Inside the base of a training stand, this member spans the 570 mm between two long side members, each 40 wide and 60 mm deep. It carries one edge of the foot of a heavily loaded column. Two short bearers, also 40 x 60 mm, butt against one side of it at 92 mm either side of its middle. At the proof load each bearer presses down with 6.5 kN. The foot plate lies flush on the tops of the bearers and of this member, and is joined to this one too. The surroundings are an indoor workshop with oil about, and 200 are needed a year.

Taken as simply supported at its ends, the member bends by 6.5 kN × (285 − 92) mm = 1.25 kN m between the bearers. A 60 x 40 tube on edge with a 4 mm wall has a section modulus of about 10,700 mm³, so the stress is about 117 MPa. In S355 that is a third of yield. Laid flat, the same tube would be weaker and its top would not meet the neighbours'.

The ends are sawn square at 570 mm, because they butt against flat tube sides and take a weld all round. The 60 mm depth brings the top level with the bearers, so the foot plate lies flat without packing. Once both ends are welded shut, heated air needs a way out: a 5 mm hole in the underside at the middle provides it.

CAD program (FreeCAD, mm):

```python
"""Cross rail."""

import FreeCAD as App
import Part
from FreeCAD import Vector

BASE_W = 650
RAIL_W, RAIL_H = 40, 60
RAIL_WALL, RAIL_R = 4, 6
VENT = 5  # lets the air out of each tube during welding
CROSS_L = BASE_W - 2 * RAIL_W
length = CROSS_L


def rounded_bar(width, height, radius):
    """Bar along X, centred on the origin, with its long edges rounded."""
    bar = Part.makeBox(
        length, width, height, Vector(-length / 2, -width / 2, -height / 2)
    )
    long_edges = [e for e in bar.Edges if e.BoundBox.XLength > length / 2]
    return bar.makeFillet(radius, long_edges)


bore = rounded_bar(
    RAIL_W - 2 * RAIL_WALL, RAIL_H - 2 * RAIL_WALL, RAIL_R - RAIL_WALL
)
vent = Part.makeCylinder(
    VENT / 2, 4 * RAIL_WALL, Vector(0, 0, -RAIL_H / 2 - 2 * RAIL_WALL)
)
tube = rounded_bar(RAIL_W, RAIL_H, RAIL_R).cut(bore).cut(vent)

result = tube
Part.show(result)
```
